Students will drive this robot car into walls, so a soft rubber strip runs across each end, and the strip needs a stiff backing. The strip is 365 mm long and 21 high, and is glued flat to the front face, over any fastener. Behind, a bracket supports the backing out to 62 mm each side of the middle and offers M4 threads at ±32 mm on the centreline. The backing may be up to 400 mm long, within the width over the wheels, and 30 high. Someone may push or lift at its very end with 150 N. Two go on each car, 400 a year.

A straight backing with two holes needs no more than flat bar: 25 x 6 mm in 6061-T6, sawn to 371 mm. That leaves 3 mm beyond each end of the rubber and 2 above and below. Bar with edges rounded to 0.5 mm is kinder to hands and holds a powder coat better than a sharp corner. That covers only the four long edges: the saw leaves the edges around both ends sharp, and they stick out past the rubber just where someone pushes or lifts. So they are filed round to 0.5 mm too, before the bar is coated.

The bar stands free for 123 mm past the bracket. A push of 150 N there gives 150 x 123/(25 x 6²/6) = 123 MPa, about half of what the alloy bears before it bends for good. The holes lie inside the supported part, where they don't weaken the free ends.

Since the rubber is glued over the screws, their heads must vanish. The holes are countersunk from the front so that M4 heads lie 0.2 mm under the face.

The model, in build123d:

```python
"""Bumper bar."""

from build123d import *

SIDES = (1, -1)
BOTTOM = (Align.CENTER, Align.CENTER, Align.MIN)
CLEARANCE = {2.5: 2.9, 3: 3.4, 4: 4.5, 5: 5.5, 6: 6.6, 8: 9}
SUNK_HEAD, SUNK_DEPTH = 8.96, 0.2  # ISO 10642 M4, and how far it lies under the face
BUMPER_L = 371
BUMPER_H = 25
BUMPER_T = 6
BUMPER_EDGE_R = 0.5  # flat bar with rounded edges; the sawn ends are filed to match before the coat
BUMPER_SCREW_X = 32

with BuildPart() as bar:
    Box(BUMPER_L, BUMPER_H, BUMPER_T, align=BOTTOM)
    fillet(bar.edges(), BUMPER_EDGE_R)
    with Locations(*[(s * BUMPER_SCREW_X, 0, BUMPER_T) for s in SIDES]):  # under the rubber
        CounterSinkHole(CLEARANCE[4] / 2, SUNK_HEAD / 2 + SUNK_DEPTH, counter_sink_angle=90)

result = bar.part
```
